This fixed gear is what a steered axle turns itself against, and it also houses the steering bearing. Heights are above the axle. It hangs under a plate whose lower face is at 94 mm, with a 112 mm hole, ten M5 screws on a 127 mm circle and, on the same circle, two 6.3 mm holes in which the upper ends of the stop dowels set the gear's angle. The crossed roller bearing, 100 mm outside and 13 mm wide, lies from 82 to 95 mm; a ring of 118 mm outside diameter clamps it from below with eight M4 screws on a 108 mm circle. Two gears of module 1 circle it, 20 teeth at 84 mm radius and 34 at 91 mm, between 76 and 89 mm. A 6 mm pin on the turning side, at 63.5 mm radius and reaching up to 81.3 mm, must be stopped 104° each way. One M4 screw of the 20-tooth gear's gearbox, with a 7 mm head, is reached from above through a window in the plate and through this gear, at 66.5 mm radius and 36° anticlockwise, seen from above, from the pin's middle position. Steering torque peaks at 26 N m, and the bearing carries 1,900 N. We build 600 a year.

A pinion of 10 mm pitch radius at 84 mm leaves 74 mm for the gear: 148 teeth. The peak tooth force is 26 / 0.074 = 351 N over a 12 mm face, light enough for C45 without hardening. The blank is turned from a sawn ring, then hobbed on its bearing seat so that teeth and bearing share one axis.

The bearing sits in a 100 mm bore against a shoulder 4 mm deep. The bore's lower face is at 82.25 mm, so the outer ring stands 0.25 mm proud and the clamp ring presses on the bearing, not on the gear.

Below that, the gear opens to 137 mm. This leaves a groove round the clamp ring in which the stop pin runs with at least 1.5 mm on each side. Two 6 mm dowels stand in it 109.4° from the pin's middle position; with both diameters counted, they touch at 104°. A 111.4 mm collar enters the plate's hole.

The model, in CadQuery:

```python
"""Steering gear."""

import math
import cadquery as cq


def polar(radius, angle):
    return radius * math.cos(math.radians(angle)), radius * math.sin(math.radians(angle))


def circle_of(diameter, count, start=0):
    return [polar(diameter / 2, start + 360 * k / count) for k in range(count)]


PRESS = 0.02
EDGE, CONE = 0.5, 1  # chamfer of turned edges, and length of a lead-in
PITCH = {3: 0.5, 4: 0.7, 5: 0.8, 6: 1, 8: 1.25, 10: 1.5}
COUNTERBORE = {3: 6.5, 4: 7.4}
PRESSURE_ANGLE = 20
SWING_FACE = 94
SWING_HOLE = 112
STEER_STOP = 104
STEER_MODULE = 1
STEER_TEETH = 148
PINION_TEETH = 20
STEER_BACKLASH = 0.06
GEAR_FACE, GEAR_BACK, GEAR_TOP = 76, 88, 100
SLEW_OD = 100
SLEW_W = 13
SLEW_FRONT = 82
SLEW_SHOULDER = 92
SLEW_BACK, SLEW_PROUD = SLEW_FRONT + SLEW_W, 0.25  # the outer ring stands proud of its seat, to be clamped
GEAR_FLOOR = SLEW_FRONT + SLEW_PROUD
STEERING_GEAR = dict(outside=[(STEER_MODULE * (STEER_TEETH + 2), GEAR_FACE, GEAR_BACK), (136, GEAR_BACK, SWING_FACE), (SWING_HOLE - 0.6, SWING_FACE, GEAR_TOP)],
                     inside=[(137, GEAR_FACE, GEAR_FLOOR), (SLEW_OD, GEAR_FLOOR, SLEW_BACK), (SLEW_SHOULDER, SLEW_BACK, GEAR_TOP)], edge=0.3)
CLAMP_HOLES = circle_of(108, 8, 22.5)
CLAMP_THREAD = 8
STOP_CIRCLE = 127
STOP_D = 6
GEAR_HOLES = circle_of(STOP_CIRCLE, 10)
STOP_HOLES = [polar(STOP_CIRCLE / 2, 90 + side * (STEER_STOP + 2 * math.degrees(math.asin(STOP_D / STOP_CIRCLE)))) for side in (-1, 1)]
STEPPER_ANGLE = 101.5
STEPPER_AT = polar(STEER_MODULE * (STEER_TEETH + PINION_TEETH) / 2, STEPPER_ANGLE)
GEARHEAD_CIRCLE = 35
SERVICE_ANGLE = 126
KEY_HOLE = polar(math.hypot(*STEPPER_AT) - GEARHEAD_CIRCLE / 2, SERVICE_ANGLE)


def skin(steps, edge, way):
    """Diameter and height along turned steps, their sharp edges chamfered; way is 1 outside and -1 in a bore. A cone joins steps that stand apart."""
    points = []
    for k, (d, low, high) in enumerate(steps):
        for z, along, beside in ((low, 1, steps[k - 1:k] if k else []), (high, -1, steps[k + 1:k + 2])):
            ledge = way * (d - beside[0][0]) / 2 if beside else math.inf
            c = min(edge, 0.4 * ledge, 0.4 * (high - low))
            if beside and z not in beside[0][1:]:
                corner = [(d, z)]
            elif 0 < ledge < 0.3:  # a seat is entered over a cone
                corner = [(beside[0][0], z), (d, z + along * CONE)]
            elif c > 0 and high - low > EDGE:
                corner = [(d - 2 * way * c, z), (d, z + along * c)]
            else:
                corner = [(d, z)]
            points += [p for p in corner[::along] if p not in points[-1:]]
    return points


def turned(outside, inside, edge=EDGE):
    points = skin(outside, edge, 1) + skin(inside, edge, -1)[::-1]
    return (
        cq.Workplane("XZ")
        .polyline([(d / 2, z) for d, z in points])
        .close()
        .revolve(360, (0, 0, 0), (0, 1, 0))
    )


def flank(module, teeth, backlash, addendum=1, dedendum=1.25, shift=0, angle=PRESSURE_ANGLE):
    """Radius and half angle of an involute tooth at its root, middle and tip; its flank is the arc through them."""
    alpha, pitch = math.radians(angle), module * teeth / 2
    half = (module * (math.pi / 2 + 2 * shift * math.tan(alpha)) - backlash) / (2 * pitch) + math.tan(alpha) - alpha
    radii = [pitch + module * (shift + h) for h in (-dedendum, min(0, addendum - 0.5), addendum)]
    rolls = [math.sqrt(max(r / pitch / math.cos(alpha), 1) ** 2 - 1) for r in radii]
    return [(r, math.degrees(half - t + math.atan(t))) for r, t in zip(radii, rolls)]


def toothed(side, teeth, z=0):
    """A wheel's outline from one flank; a tooth stands on +X."""
    step = 360 / teeth
    (root, wide), (tip, narrow) = side[0], side[-1]
    edges = []
    for at in (k * step for k in range(teeth)):
        for arc in ([(r, at - a) for r, a in side], [(tip, at + a) for a in (-narrow, 0, narrow)],
                    [(r, at + a) for r, a in side[::-1]], [(root, at + a) for a in (wide, step / 2, step - wide)]):
            edges.append(cq.Edge.makeThreePointArc(*[cq.Vector(*polar(r, a), z) for r, a in arc]))
    return cq.Wire.assembleEdges(edges)


def tooth_gaps(module, teeth, backlash, z, width):
    """What the hob takes off a blank."""
    rim = cq.Wire.makeCircle(module * (teeth / 2 + 3), cq.Vector(0, 0, z), cq.Vector(0, 0, 1))
    outline = toothed(flank(module, teeth, backlash, addendum=1.1), teeth, z)
    return cq.Workplane(obj=cq.Solid.extrudeLinear(rim, [outline], cq.Vector(0, 0, width)))


gear = turned(**STEERING_GEAR)

# blind threads, with their core holes two pitches deeper
gear = (
    gear.copyWorkplane(cq.Workplane("XY", origin=(0, 0, GEAR_FLOOR)))
    .pushPoints(CLAMP_HOLES)
    .circle(4 / 2)
    .cutBlind(CLAMP_THREAD)
    .pushPoints(CLAMP_HOLES)
    .circle((4 - PITCH[4]) / 2)
    .cutBlind(CLAMP_THREAD + 2 * PITCH[4])
)

gear = (
    gear.copyWorkplane(cq.Workplane("XY", origin=(0, 0, GEAR_TOP)))
    .pushPoints(GEAR_HOLES)
    .hole(5)
    .pushPoints(STOP_HOLES)
    .hole(STOP_D - PRESS)
    .pushPoints([KEY_HOLE])
    .hole(COUNTERBORE[4])
)

gear = gear.cut(tooth_gaps(STEER_MODULE, STEER_TEETH, STEER_BACKLASH, GEAR_FACE, GEAR_BACK - GEAR_FACE))

result = gear
```
